- For a robot floor scrubber: holds one dose of detergent, at least 0.25 litre, and lets it trickle into the 30 litre clean water tank below.
- It also closes the tank's filling opening while the robot drives.
- Seat: a level plastic ledge round a hole of 100 mm diameter. The hole narrows to 99 mm over the 20 mm below the ledge. The ledge reaches out to 144 mm diameter, where a wall rises.
- The highest water level is 61 mm below the ledge; the box must stay out of the water.
- An attendant lifts it out by hand to fill the tank.
- It meets undiluted alkaline and acid floor cleaners.
- 3,000 a year.

The ledge can carry the box by itself, so this is a cup with a flange and no fixing. The flange is 116 mm across and laps the ledge by 8 mm all round, which closes the opening. A plain flange would be hard to lift out: it lies flat on the ledge, so fingers can't get under it and would have only its 2.5 mm edge to pinch, and a wet hand might slip or reach into the cleaner. So two upright tabs stand on the flange, opposite each other, 12 mm high, 25 mm wide and 2 mm thick at the foot. They measure 102 mm across their outer faces, which leaves a finger about 20 mm to the wall round the ledge; at the flange's edge they would leave only about 15 mm. The robot's closed lid leaves at least 16 mm above the flange, and so at least 4 mm above the tabs.

Below it the cup is 99 mm wide at the top and 93 mm at the floor. That taper frees it from the hole at once, and gives the mould ample draft. At 45 mm deep it holds about 0.29 litre to the brim, and its floor stays 16 mm above the water. A 1.5 mm hole in the middle of the floor lets the detergent out; how fast must be tried with the thickest cleaner.

Polypropylene resists both kinds of cleaner. The floor and the flange are 2.5 mm thick and the side wall about 2.7 mm, with rounded corners inside that rinse clean, and the part is injection-moulded without slides.

The part in CadQuery (millimetres):

```python
"""Detergent box. A cup that hangs in the filler funnel, and so closes it; it drips through a fine hole."""

import cadquery as cq

FUNNEL_D = 100
COVER_WALL = 2.5
BOX_H = 45
TAB_T, TAB_W, TAB_H = 2, 25, 12  # the upright tabs that a hand lifts it by


def outline(corners):
    """A flat face through corners (u, v) or (u, v, radius)."""
    points = [c[:2] for c in corners]
    sketch = cq.Sketch().polygon([*points, points[0]])
    for u, v, *radius in corners:
        if radius:
            corner = cq.selectors.NearestToPointSelector((u, v, 0))
            sketch = sketch.reset().vertices(corner).fillet(radius[0])
    return sketch.reset()


def turned(profile):
    """A solid of revolution about z through (radius, z)."""
    return cq.Workplane("XZ").placeSketch(outline(profile)).revolve(360, (0, 0, 0), (0, 1, 0))


rim, r, w = FUNNEL_D / 2 + 8, FUNNEL_D / 2 - 0.5, COVER_WALL
box = turned([(0.75, -BOX_H), (r - 3, -BOX_H, 2 * w), (r, 0), (rim, 0), (rim, w), (r - w, w, 1), (r - 3 - w, w - BOX_H, w), (0.75, w - BOX_H)])
tabs = (
    cq.Workplane("XY")
    .workplane(offset=w)
    .rarray(FUNNEL_D, 1, 2, 1)  # set in from the flange's edge, to leave room for fingers
    .rect(TAB_T, TAB_W)
    .extrude(TAB_H, taper=1)  # the taper is the mould's draft
)

result = box.union(tabs)
```
